The treatment head of a medical laser is to carry an emblem in the machine's accent colour on its top. The head's top belongs to a nearly round body: 98 mm wide and 102 high at 47 mm behind its front face, 106 and 112 at 91 mm, 108 and 114 at 137 mm. The head is made of two halves that meet along the top's centre line, and technicians must still be able to take one half off sideways. The emblem may lie between 45 and 120 mm behind the front face and 30 mm to either side. It carries no load but is wiped with disinfectant many times a day. 250 are needed a year.

The underside has to follow a surface that curves both ways, and the piece is small and thin. Printing in resin gives that shape directly, without a tool for 250 small emblems a year, and tinted resin gives the colour.

It is a shell 1.6 mm thick whose underside is the head's own surface moved out by 0.1 mm, which leaves room for glue. It stands only 1.7 mm proud, so a cloth passes over it.

The outline is about 61 mm long, with a narrow stem toward the front and a 50 mm wide rear part, symmetrical about the centre line. All its corners are rounded, from 3 mm at the stem's tip upward, but for those at the joint, where its two pieces face each other.

The emblem lies across the joint between the halves, and its edges reach about 7 mm lower than the crown. In one piece it would hook over both halves, and neither could be drawn off sideways until it had been prised off. So it is parted along the joint into two pieces, each ending 0.2 mm short of the joint and glued to its own half. The program builds one of them, and the other is its mirror image; 250 of each are printed a year. Each half comes off with its piece. The glue is kept out of the joint, where it would bind the halves. The groove between the pieces, 0.4 mm wide, is wetted by the cloth but not wiped out.

CAD program (CadQuery, mm):

```python
"""Head inlay. One piece of the violet crest on the head; the other is its mirror image.

x runs from front to back, with the head's front face at x = -287; y is up, and the halves meet at z = 0.
"""

import math
import cadquery as cq

SIDES = (-1, 1)  # the two sides of the head's joint
JOINT_GAP = 0.2  # from each piece to that joint
BARREL = [(-276, -9, 77, 43), (-240, -15, 87, 49), (-196, -17, 95, 53), (-150, -17, 97, 54), (-112, -17, 90, 50), (-90, -14, 78, 40), (-81, -4, 60, 22)]  # x, underside, top, half width
CORNERS = [(-236, 7, 3), (-214, 8, 4), (-208, 22, 6), (-172, 27, 10), (-178, 0, 40)]  # x, z, radius


def tan(degrees):
    return math.tan(math.radians(degrees))


def even(rows, count):
    """Rows at even steps, on curves that pass through the given ones and never overshoot them."""
    steps = [math.hypot(b[0] - a[0], max(abs(v - u) for u, v in zip(a[1:], b[1:]))) for a, b in zip(rows, rows[1:])]
    rates = [[(v - u) / h for u, v in zip(a, b)] for a, b, h in zip(rows, rows[1:], steps)]
    slopes = [rates[0], *([2 * p * q / (p + q) if p * q > 0 else 0 for p, q in zip(a, b)] for a, b in zip(rates, rates[1:])), rates[-1]]
    out = []
    for i in range(count):
        s, k = i * sum(steps) / (count - 1), 0
        while k < len(steps) - 1 and s > steps[k]:
            s, k = s - steps[k], k + 1
        t, h = s / steps[k], steps[k]
        out.append([(1 + 2 * t) * (1 - t) ** 2 * a + t * (1 - t) ** 2 * h * p + t * t * (3 - 2 * t) * b + t * t * (t - 1) * h * q for a, b, p, q in zip(rows[k], rows[k + 1], slopes[k], slopes[k + 1])])
    return out


def arch(x, y0, y1, base, high, n, draft=2.5):
    """Half an oval across x, from y1 over to y0. n: 2 is an ellipse, 6 nearly square. It leans in from its base by the draft."""
    y, half = (y0 + y1) / 2, (y1 - y0) / 2
    lean = min(tan(draft) * abs(high), 0.6 * half)
    turns = [k * math.pi / 200 for k in range(201)]
    rise = [math.sin(t) ** (2 / n) if 0 < k < 200 else 0 for k, t in enumerate(turns)]
    fine = [cq.Vector(x, y + (half - lean * r) * math.copysign(abs(math.cos(t)) ** (2 / n), math.cos(t)), base + high * r) for t, r in zip(turns, rise)]
    run = [0]
    for a, b in zip(fine, fine[1:]):
        run.append(run[-1] + (b - a).Length)
    points = [fine[0]]
    for k in range(1, 12):
        s = run[-1] * k / 12
        i = max(j for j in range(200) if run[j] <= s)
        points.append(fine[i] + (fine[i + 1] - fine[i]) * ((s - run[i]) / (run[i + 1] - run[i])))
    points.append(fine[-1])
    ways = [cq.Vector(0, -lean, way * high).normalized() * (run[-1] / 12) for way in (1, -1)]
    return cq.Edge.makeSpline(points, tangents=ways, parameters=list(range(13)), scale=False)


def barrel(more):
    rows = even([(x, low - more, top + more, half + more) for x, low, top, half in BARREL], 14)
    wires = [cq.Wire.assembleEdges([arch(x, y0, y1, 0, way * half, 2.05) for way in SIDES]) for x, y0, y1, half in rows]
    return cq.Workplane(obj=cq.Solid.makeLoft(wires))


# The crest's outline, seen from above
points = [(x, z) for x, z, _ in CORNERS] + [(x, -z) for x, z, _ in CORNERS[::-1] if z]
crest = cq.Workplane("XZ", origin=(0, 110, 0)).polyline(points).close().extrude(40)
for x, z, radius in CORNERS:
    crest = crest.edges("|Y").edges(cq.selectors.NearestToPointSelector((x, 90, z))).fillet(radius)

# each half of the head comes off with its own piece
side = cq.Workplane("XY", origin=(-240, 70, JOINT_GAP)).box(70, 40, 30 - JOINT_GAP, centered=False)

result = barrel(1.7).intersect(crest).cut(barrel(0.1)).intersect(side)
```
